The bumper rail round each end of our cassette vehicle is too soft to take a knock alone. Design the piece behind it that stiffens it.

Datum: the vehicle's middle, heights from the floor. The rail is 3 mm steel sheet, from 593 to 650 high. It is bent round the end to 520 mm outside width with R45 corners, and its end face lies 530 from the middle. Two steel posts, 40 square, stand with their centres 237 to each side and 290 from the middle.

A push of 3 kN may come at the middle of the end. A lead passes through the rail there, at a height of 621, and needs 12 mm free around it. Stay between 595 and 650 high, and within 60 mm of the rail. The whole frame is painted together. We need 120 a year.

The rail alone bends about its 3 mm thickness, with a modulus of 57 x 3² / 6 = 86 mm³. What it lacks is depth in the direction of the push, so I lay a flat rib behind it: 4 mm of S235, 30 deep, at a height of 640 to 644, clear of the lead.

It follows the rail's inside round both corners and runs back to the front faces of the posts, where it is welded. It is also welded to the rail, 20 mm in every 60 all the way round, so that the two bend as one: the rib alone, with 4 x 30² / 6 = 600 mm³, would yield. The frame is then built in at both ends. With 3 kN in the middle it sees about 220 N m. Rib and rail together have a modulus of about 1,150 mm³, so the stress is just under 200 MPa, below the steel's 235.

Laser cutting gives the whole U in one piece, with no bend and no joint at the corners, where the frame also carries moment. It needs no holes.

The model, in CadQuery:

```python
"""End rib. Lies flat behind the bumper rail, from post to post round the end; with it the rail bears 3 kN."""

import cadquery as cq

WIDTH = 520
LENGTH = 1060
CORNER = 45
SKIN = 3
SEAM_Y = 290
TUBE = 40
RIB, RIB_Z = (30, 4), 640  # behind the bumper rail


def plan(more=0):
    """The body's outline, or one that lies so much outside it."""
    return cq.Sketch().rect(WIDTH + 2 * more, LENGTH + 2 * more).vertices().fillet(CORNER + more)


wide, thick = RIB
level = cq.Workplane("XY", origin=(0, 0, RIB_Z))
inside = level.placeSketch(plan(-SKIN - wide)).extrude(thick)
beyond_posts = cq.Workplane("XY", origin=(0, -SEAM_Y - TUBE / 2, RIB_Z)).box(
    2 * WIDTH, LENGTH, thick, centered=(True, False, False)
)
rib = level.placeSketch(plan(-SKIN)).extrude(thick).cut(inside).cut(beyond_posts)

result = rib
```
